Design the door for a shallow steel control cabinet on the outside of a machine. Sixty a year; indoors, with some dust.

The datum is the middle of the cabinet's front. The front is 1,010 mm wide, and along its left and right edges 1.2 mm flanges turn inward by 18 mm. Fixed rails above and below leave 602 mm of height. The door closes against the flanges between the rails.

Two lift-off hinges, 100 mm long, are at heights ±220 mm. Their pin line is 499 mm left of the middle and 6 mm in front of the flanges, and the pins engage by 18 mm. It must not be possible to lift the shut door off.

A quarter-turn lock with an M22 body goes 460 mm right of the middle. Its tongue turns 13.2 mm behind the door's front face and reaches 38 mm. There is mains inside, so the door needs an M5 earth stud.

A flat sheet this size would flap, so I fold all four edges back. The result is a shallow pan in 1.2 mm DC01, laser-cut and bent.

The lock sets the depth. Its tongue runs 13.2 mm behind the front and has to pass behind a 1.2 mm flange, which leaves 12 mm for the door. The hinge line, 6 mm ahead of the flanges, then falls at half the depth of the side wall, where the hinge leaf is welded.

At 986 mm wide the rim stands 6 mm onto each flange. At 598 mm high there are 2 mm to each rail. The shut door can rise by no more than 4 mm, far less than the 18 mm of pin, so it comes off only when it is open.

The lock has a 22.4 mm hole, and the earth stud a 5 mm one near the hinge side, where its wire moves least. The rim is broken by 0.3 mm with the grinder before powder coating.

The model, in build123d:

```python
"""Cabinet door. The origin is the middle of its front face, 12 mm ahead of the cabinet's flanges; seen from the front, x runs right, y down and z back into the cabinet."""

from build123d import *

X, Y, Z = Vector(1, 0, 0), Vector(0, 1, 0), Vector(0, 0, 1)
ABOVE = (Align.CENTER, Align.CENTER, Align.MIN)
EDGE_BREAK, LONG_EDGE = 0.3, 60  # on the cut edges that a hand meets, where a piece is too large to tumble
SHEET, BEND_R = 1.2, 1.5
BUTTON_D = 22
HOLE_PLAY = 0.4
CABINET = (1010, 690, 88)
DOOR_RAIL, DOOR_GAP = 44, 2  # the shut door lies between two welded rails, so it lifts off its pins only when it is open
DOOR = (986, CABINET[1] - 2 * (DOOR_RAIL + DOOR_GAP), 12)
LOCK_X = 460
EARTH_STUD = (-400, -260)


def at(x=0, y=0, z=0, up=Z, along=None):
    """A place whose z axis is up and whose x axis is along."""
    return Location(Plane((x, y, z), x_dir=along or (Y if abs(up.X) > 0.9 else X), z_dir=up))


def peg(origin, way, d, length, mode=Mode.ADD):
    with Locations(at(*origin, way)):
        Cylinder(d / 2, length, align=ABOVE, mode=mode)


def bore(origin, way, d, depth):
    peg(origin, way, d, depth, Mode.SUBTRACT)


def block(xs, ys, zs, mode=Mode.ADD):
    """A box; each size is a pair of limits, or a width about the middle."""
    spans = [sorted(s) if isinstance(s, tuple) else (-s / 2, s / 2) for s in (xs, ys, zs)]
    with Locations(tuple(s[0] for s in spans)):
        Box(*(s[1] - s[0] for s in spans), align=Align.MIN, mode=mode)


def flange(root, outward, width, legs, t=SHEET, r=BEND_R, up=Z):
    """A folded edge that starts at root on the sheet's underside: legs of (angle, straight length), positive toward up."""
    plane = Plane(root, x_dir=outward, z_dir=outward.cross(up))
    here, heading = Vector(0, 0), 0
    with BuildSketch(plane) as section:
        for angle, length in legs:
            normal, turned_normal = Y.rotate(Axis.Z, heading), Y.rotate(Axis.Z, heading + angle)
            centre = here + normal * (r + t if angle > 0 else -r)
            under, over = ([centre + (p - centre).rotate(Axis.Z, angle * k / 2) for k in range(3)] for p in (here, here + normal * t))
            heading += angle
            here = under[2] + X.rotate(Axis.Z, heading) * length
            with BuildLine():
                ThreePointArc(*under)
                Polyline(under[2], here, here + turned_normal * t, over[2])
                ThreePointArc(*over)
                Line(over[0], under[0])
            make_face()
    extrude(section.sketch, width / 2, both=True)


def pan(w, h, height, returns=(0, 0, 0, 0), t=SHEET, r=BEND_R):
    """A folded pan; returns are inward flanges on its +x, +y, -x and -y walls. The y walls close the corners."""
    bend = t + r
    block(w - 2 * bend, h - 2 * bend, (0, t))
    for outward, reach, width, lip in zip((X, Y, -X, -Y), (w, h, w, h), (h, w, h, w), returns):
        legs = [(90, height - 2 * bend), (90, lip - bend)] if lip else [(90, height - bend)]
        flange(outward * (reach / 2 - bend), outward, width - 2 * bend - 2 * t, legs, t, r)
        with Locations(at(*(outward * (reach - t) / 2 + Z * (bend + t)), Z, outward)):
            Box(t, width - (2 * t + 1) * abs(outward.X), height - (bend + t) * (2 if lip else 1), align=ABOVE)


def cut_edges(piece, t):
    """The long straight edges of the narrow faces that the laser leaves in sheet of thickness t."""
    cuts = [face for face in piece.faces().filter_by(GeomType.PLANE) if 2 * face.area / face.outer_wire().length < t]
    return ShapeList(edge for face in cuts for edge in face.edges().filter_by(GeomType.LINE) if edge.length > LONG_EDGE)


def break_edges(edges, size):
    """Runs on round the corner radii. With size 0 the piece stays as it leaves laser and brake."""
    if size:
        chamfer(edges, size)


edge = EDGE_BREAK

with BuildPart() as piece:
    pan(*DOOR)
    bore((LOCK_X, 0, 0), Z, BUTTON_D + HOLE_PLAY, SHEET)
    bore((EARTH_STUD[0], -EARTH_STUD[1] - 60, 0), Z, 5, SHEET)
    break_edges(cut_edges(piece, SHEET), edge)

result = piece.part
```
